The moving handle of a pair of toggle-action crimping pliers is built from two of these, 8.3 mm apart. Either must fit either side.

All positions in mm from the jaw pin, x toward the grip, y toward the fixed handle:
- Jaw pin 7.9 at (0, 0); toggle pin 5.9 at (14, 15.5).
- Pawl pin, ends 3.9, at (40.5, 14.5); spring anchor, ends 3.4, at (36, 2.5).
- Grip: mouth at (64.5, 17.7), its axis falling 5.8° toward its end, its inner face toward the fixed handle. Measured away from that face, the seat's near side lies at 1.9 mm at the mouth, 2.3 mm at 42 mm in and 3 mm at 102 mm, and its far side at 13.5 mm at 42 mm in and 12 mm at 102 mm. A window 8 to 18 mm in must retain it.
- Fixed handle's plates, in the same two planes as these: near edge from (-20, 15.4) to (11, 24.5) and on to (68.5, 31.4). From the position given here, the moving handle turns another 4° toward that edge as the pliers shut fully, and must stay clear of it.

Worst load per plate: 5.3 kN pressing the jaw pin and toggle pin toward each other, and 150 N from the hand, 80 mm into the grip.

Used in damp vans. Quantity: 20,000 a year.

The two big pins squeeze the metal between them, so bearing matters more than the wall outside the holes. In 2.66 mm strip the toggle pin bears with 5300/(2.66 × 6) = 332 MPa and the jaw pin with 249 MPa. Hardened 42CrMo4 carries both. That allows a slim front end, rounded to 7.5 mm, with about 3 mm of wall beside the jaw pin at the thinnest. It has to be slim: with the pliers shut, the rounded corner by the toggle pin passes within 1 mm of the fixed handle's plates.

The hand's bending is mild. At 42 mm into the grip the plate is 11.2 mm deep, and 150 × 38.5/(2.66 × 11.2²/6) gives about 104 MPa.

The shape is flat with holes only, so it is blanked in one die and works either way up. Pivot holes are reamed before hardening. The tail tapers to wedge in the grip, and a lug on its inner edge snaps into the window. It is plated with nickel and chrome against damp.

The part in OpenSCAD (millimetres):

```openscad
/*
Handle plate. x and y run as in the brief, but the jaw pin lies at B, (25, -25), not at the origin.
*/

$fn = 96;

PLATE_T = 2.66;  // 12 gauge strip
B = [25, -25];  // handle on the moving jaw
C = [39, -9.5];  // knee of the toggle
PAWL_AT = [65.5, -10.5];
HANDLE_ANCHOR = [61, -22.5];
LARGE = 8;
SMALL = 6;
PAWL_PIN = 4;
HANDLE_ANCHOR_D = 3.5;
GRIP_L = 105.5;
WALL = 1.9;
DRAFT = tan(0.6);  // the grip tapers all along to leave its mould
WAIST = 42;
END_WALL = 2.9;
LUG_X = [8, 18];
LUG_OUT = 0.3;
LUG_R = 1.4;
TANG_L = 94;
TANG_R = 3;
TANG_BACK = [[WAIST, 13.5], [GRIP_L - END_WALL, 12]];
HANDLE_GRIP = [89.5, -7.3];
HANDLE_GRIP_ANGLE = -5.8;

function inner(x, r) = [x, WALL + x * DRAFT, r];

// Corner in the grip's own frame, y towards its back, placed on the plate.
function in_grip(c) =
    let (a = HANDLE_GRIP_ANGLE)
    [HANDLE_GRIP.x + c.x * cos(a) + c.y * sin(a),
     HANDLE_GRIP.y + c.x * sin(a) - c.y * cos(a),
     c.z];

// Corners of a plate where it wedges in its grip, with the lug that snaps into the grip's window.
TANG = [
    inner(0, 20),
    inner(LUG_X[0], 0.5),
    for (x = LUG_X) [x, -LUG_OUT, LUG_R],
    inner(LUG_X[1], 0.5),
    inner(TANG_L, TANG_R),
    [TANG_L, lookup(TANG_L, TANG_BACK), TANG_R],
    [WAIST, lookup(WAIST, TANG_BACK), 20]
];

HANDLE_OUTLINE = [
    [70, -26.5, 80],
    [6.5, -36, 7.5],
    [35.5, -1.5, 7.5],
    for (c = TANG) in_grip(c)
];
HANDLE_HOLES = [[B, LARGE], [C, SMALL], [PAWL_AT, PAWL_PIN], [HANDLE_ANCHOR, HANDLE_ANCHOR_D]];

// Arc of radius r that rounds the corner p between its neighbours.
function rounded(before, p, after, r) =
    let (
        arriving = p - before,
        leaving = after - p,
        heading = atan2(arriving.y, arriving.x),
        turn = atan2(cross(arriving, leaving), arriving * leaving),
        side = sign(turn) * r,
        start = p - r * tan(abs(turn) / 2) * [cos(heading), sin(heading)],
        centre = start + side * [-sin(heading), cos(heading)],
        steps = $fn / 4
    )
    [for (i = [0 : steps])
        let (a = heading + turn * i / steps)
        centre + side * [sin(a), -cos(a)]];

// Closed outline through [x, y, radius] corners, each rounded to its own radius.
module outline(corners) {
    n = len(corners);
    points = [for (c = corners) [c.x, c.y]];
    polygon([
        for (i = [0 : n - 1])
            each rounded(points[(i + n - 1) % n], points[i], points[(i + 1) % n], corners[i].z)
    ]);
}

linear_extrude(PLATE_T)
    difference() {
        outline(HANDLE_OUTLINE);
        for (hole = HANDLE_HOLES)
            translate(hole[0])
                circle(d = hole[1]);
    }
```
